Design the fixed core of a small direct-drive motor for a camera gimbal: it carries the wound stator and both shaft bearings, and 180,000 are needed a year. From the mounting deck's face, z toward the output, the deck has a 16.1 mm hole, M2 screws from below on a 23 mm circle at 60, 180 and 300 degrees, a locating key 2.3 mm wide from y 12 outward and 1.8 mm high, and three motor leads at x 10.8, 1.8 mm apart. The 14.05 mm stator bore starts at z 3.4, with coils down to z 2.5; bearings of 12 x 3.5 mm start at z -0.5 and 6.6, with a preload spring 0.8 mm high under the second. The turning rotor's rim comes down to z 2.8, there is room 28.8 mm across, and each bearing carries up to 70 N.

At this volume a near-finished casting beats cutting the flange from bar, and A380 also leads heat away from the coils. The casting is then turned and tapped. Both bearing seats are cut in one chucking, so that they share an axis.

The first seat, 11.99 mm, grips its bearing; the second, 12.01 mm, lets the outer ring slide under the spring. Between them a shoulder with a 10 mm bore takes the thrust from both sides. The sleeve is 14 mm outside, which leaves a 1 mm wall; 70 N on 12 x 3.5 mm is only 1.7 MPa at the first bearing. The second stands out of the sleeve and bears on 2.7 mm of its width, which makes 2.2 MPa, still little for A380.

A 16 mm step stops the stator at z 3.4. The flange is 28 mm across and 2.2 mm thick, which leaves 0.6 mm under the rotor and five turns of M2 thread. A 16 mm spigot centres it in the deck. One notch, 2.4 mm wide, fits the key, and a 6 mm slot passes the leads.

The model, in build123d:

```python
"""Motor base."""

from math import cos, radians, sin, tan
from build123d import *

FLANGE_D, FLANGE_T = 28, 2.2
FLANGE_KEY_Y, FLANGE_KEY_W = 11.4, 2.4  # the notch that clocks a base on its deck
SPIGOT_D, SPIGOT_H = 16, 1.3
SLEEVE_D, SLEEVE_TOP, STATOR_STEP_D, SHOULDER_D = 14, 9.6, 16, 10
BEARING_D = 12
BEARING_W = 3.5
BEARING_Z, BEARING_PRESS, BEARING_SLIP = (-0.5, 6.6), 0.01, 0.01  # the first outer ring is pressed in, the second slides
WAVE_H = 0.8
STACK_Z = 3.4
MOUNT_R = 11.5
MOUNT_START = 60
LEAD_SLOT = (9.4, 3)


def polar(r, angle):
    return r * cos(radians(angle)), r * sin(radians(angle))


def outline(*corners):
    """A face in the XY plane through corners (x, y) or (x, y, radius)."""
    points, turns, edges = [Vector(*c[:2]) for c in corners], [], []
    for k, (corner, p) in enumerate(zip(corners, points)):
        if len(corner) < 3:
            turns.append((p, p))
            continue
        a, b = (points[k - 1] - p).normalized(), (points[(k + 1) % len(points)] - p).normalized()
        half, r = radians(a.get_angle(b)) / 2, abs(corner[2])
        turns.append((p + a * (r / tan(half)), p + b * (r / tan(half))))
        edges.append(Edge.make_three_point_arc(turns[-1][0], p + (a + b).normalized() * (r / sin(half) - r), turns[-1][1]))
    edges += [Edge.make_line(a[1], b[0]) for a, b in zip(turns, turns[1:] + turns[:1]) if (a[1] - b[0]).length > 1e-6]
    return Face(Wire.combine(edges)[0])


def oblong(x0, x1, y0, y1, r=0):
    return outline(*[(x, y, r) if r else (x, y) for x, y in ((x0, y0), (x1, y0), (x1, y1), (x0, y1))])


def mount_points():
    return [polar(MOUNT_R, MOUNT_START + 120 * k) for k in range(3)]


tight, loose = (BEARING_D - BEARING_PRESS) / 2, (BEARING_D + BEARING_SLIP) / 2
low, high = BEARING_Z[0] + BEARING_W, BEARING_Z[1] - WAVE_H  # the shoulder's two faces
with BuildPart() as base:
    revolve(Plane.XZ * outline(
        (tight + 0.3, -SPIGOT_H), (SPIGOT_D / 2 - 0.3, -SPIGOT_H), (SPIGOT_D / 2, 0.3 - SPIGOT_H), (SPIGOT_D / 2, 0), (FLANGE_D / 2, 0),
        (FLANGE_D / 2, FLANGE_T), (STATOR_STEP_D / 2, FLANGE_T), (STATOR_STEP_D / 2, STACK_Z), (SLEEVE_D / 2, STACK_Z),
        (SLEEVE_D / 2, SLEEVE_TOP - 0.3), (SLEEVE_D / 2 - 0.3, SLEEVE_TOP), (loose + 0.3, SLEEVE_TOP), (loose, SLEEVE_TOP - 0.3), (loose, high),
        (SHOULDER_D / 2, high), (SHOULDER_D / 2, low), (tight, low), (tight, 0.3 - SPIGOT_H)), Axis.Z)
    with Locations(*[(x, y, FLANGE_T) for x, y in mount_points()]):
        Hole(1, FLANGE_T + 1)  # M2
    extrude(oblong(LEAD_SLOT[0], FLANGE_D, -LEAD_SLOT[1], LEAD_SLOT[1], 1), amount=FLANGE_T, dir=(0, 0, 1), mode=Mode.SUBTRACT)  # for the leads
    extrude(oblong(-FLANGE_KEY_W / 2, FLANGE_KEY_W / 2, FLANGE_KEY_Y, FLANGE_D, 0.6), amount=FLANGE_T, dir=(0, 0, 1), mode=Mode.SUBTRACT)

result = base.part
```
